- Draws air through a grille above a vertical motor and throws it outward, where the cover turns it down over the motor's fins.
- Datum: a step on the shaft where a flat begins; heights run upward.
- Shaft: 11.98 mm, with the flat 5 mm from the axis; it ends at 16 mm. A circlip sits on it from 12.2 mm.
- Below: the shield's hub ends at -2 mm. Two lugs, 59.9 mm from the axis, reach up to 2 mm.
- Cover: 138.4 mm inside; its ceiling is at 34 mm.
- Speed: up to 3,450 rpm, continuous. Swapped phases at installation can turn it backwards.
- Warm workshop air with coolant mist.
- It must not rattle on the shaft.
- 10,000 motors a year, one each.

The fan has to move air in either direction of rotation and stay tight on a plain shaft with one flat.

I mould it in PA6 with 30% glass. At 112 mm and 3,450 rpm the rim runs at 20 m/s, and a free ring of this plastic would see 1,360 x 20.2² = 0.56 MPa, so strength is no issue and the disc can be an even 2.2 mm. The blades are 2.2 mm at the disc, and their draft thins them to 1.6 mm at the top.

Nine straight radial blades stand on the upper face of a disc, toward the grille. They work the same both ways and draw straight out of the mould. They end at 20 mm, 14 mm below the cover's ceiling, so air can reach them from the whole grille.

The bore has a flat, which carries the torque. It is 0.09 mm smaller than the shaft at mid-height and opens toward both ends, because two mould cores meet there. That tight waist stops rattle. The hub is 12 mm high and fits between step and circlip with 0.2 mm to spare.

CAD program (CadQuery, mm):

```python
"""Fan."""

from math import radians, sqrt
import cadquery as cq

DIE_DRAFT = 1.5
UPPER = (12, 18.4, 32, 10)  # bearing 6201: bore, inner ring, outside, width
FAN_D, FAN_H, FAN_HUB, FAN_HUB_H, FAN_T, BLADES, FLAT, FAN_GRIP = 112, 20, 18, 12, 2.2, 9, 5, 0.09


def turned(*outline):
    """A body of revolution from its (radius, height) corners."""
    return cq.Workplane("XZ").polyline(outline).close().revolve(360, (0, 0, 0), (0, 1, 0))


def boss(d, height, draft=DIE_DRAFT):
    """A drafted round boss on z = 0, d across at its tip; a negative height hangs down."""
    return turned((0, 0), (d / 2 + abs(height) * radians(draft), 0), (d / 2, height), (0, height))


blades = (
    cq.Workplane("XY", origin=(0, 0, FAN_T))
    .polarArray(FAN_D / 2 - 0.5 - FAN_D / 6, 0, 360, BLADES)
    .rect(FAN_D / 3, FAN_T)
    .extrude(FAN_H - FAN_T, taper=1)
)

# a press fit, tightest where the two cores meet
bore_r = (UPPER[0] - 0.02 - FAN_GRIP) / 2
flat_x = sqrt(bore_r**2 - FLAT**2)
bore = (
    cq.Workplane("XY", origin=(0, 0, FAN_HUB_H / 2))
    .moveTo(flat_x, -FLAT)
    .threePointArc((0, bore_r), (-flat_x, -FLAT))
    .close()
    .extrude(FAN_HUB_H, both=True, taper=-0.55)
)

fan = boss(FAN_D, FAN_T).union(boss(FAN_HUB, FAN_HUB_H, 1)).union(blades).cut(bore)

result = fan
```
